A pallet truck's lift cylinder needs a ram that pushes with up to 15.9 kN over a 122.5 mm stroke, in the dust of a warehouse; 200 are made a year. From the face where it sits on the piston, which has an M12 thread 21 mm deep, the axis of the upper 20 mm pin lies 207.5 mm away, between two lugs 37 mm apart. A guide of 35 mm bore with a wiper reaches 36 mm up from the piston when the ram is fully out, and the pin's joint has to swing a few degrees without grease.

The guide's bore sets the diameter: the ram is ground to 34.94 mm. At this length it is far too thick to buckle, and it leaves 1 mm each side between the lugs, so the eye can be a cross hole in the bar itself, with no welded head.

That hole is 23 mm for a dry bush 25 mm long, loaded to 15,900/(20 x 25) = 32 MPa. At the bar's middle about 6 mm of metal remains on each side. The ram ends 20 mm beyond the pin's axis, which leaves 8.5 mm over the hole.

Only the first 36 + 122.5 = 158.5 mm pass through guide and wiper, so the eye never reaches them. C45 is turned, ground and hard-chromed 15 µm thick against dust and rust. The M12 stud is 18 mm long, with a relief next to the shoulder so that the shoulder seats flat.

CAD program (build123d, mm):

```python
"""Ram."""

from build123d import *

CYLINDER_OPEN = 424
RAM_STROKE = 122.5
RAM_D = 35
BASE_TOP = 64
PISTON_LONG = 30
PISTON_TOP = BASE_TOP + PISTON_LONG + RAM_STROKE
RAM_REACH = CYLINDER_OPEN - PISTON_TOP
CYLINDER_PIN_D = 20
RAM_NOSE = 20
RAM_STUD = (12, 1.75)
STUD_LONG = 18


def rounded(corners):
    """A polygon from (x, y) or (x, y, radius)."""
    with BuildSketch(mode=Mode.PRIVATE) as outline:
        Polygon(*[c[:2] for c in corners], align=None)
        for c in corners:
            if len(c) == 3:
                fillet(outline.vertices().sort_by_distance((*c[:2], 0))[0], c[2])
    return outline.sketch if outline.face().normal_at().Z > 0 else Sketch([-outline.face()])


def turned(outside, inside=None, edge=0.5):
    """Half section about z from steps (diameter, from, to). Corners are chamfered, but not those of a groove."""
    def flank(steps, way):
        grooves = [k for k in range(1, len(steps) - 1) if way * steps[k][0] < min(way * steps[k - 1][0], way * steps[k + 1][0])]
        points = []
        for k, (d, z0, z1) in enumerate(steps):
            for z, along, other in ((z0, 1, k - 1), (z1, -1, k + 1)):
                proud = not 0 <= other < len(steps) or other not in grooves and way * (d - steps[other][0]) > 3 * edge
                corner = [(d / 2 - way * edge, z), (d / 2, z + along * edge)][::along] if proud and d else [(d / 2, z)]
                points += corner
        return points
    inside = inside or [(0, outside[0][1], outside[-1][2])]
    return Plane.XZ * rounded(flank(outside, 1) + flank(inside, -1)[::-1])


with BuildPart() as ram:
    revolve(turned([(RAM_STUD[0], -STUD_LONG, -4), (RAM_STUD[0] - 2.6, -4, 0), (RAM_D - 0.06, 0, RAM_REACH + RAM_NOSE)], edge=1), Axis.Z)
    with Locations((0, 0, RAM_REACH)):
        Cylinder(CYLINDER_PIN_D / 2 + 1.5, 2 * RAM_D, rotation=(0, 90, 0), mode=Mode.SUBTRACT)

result = ram.part
```
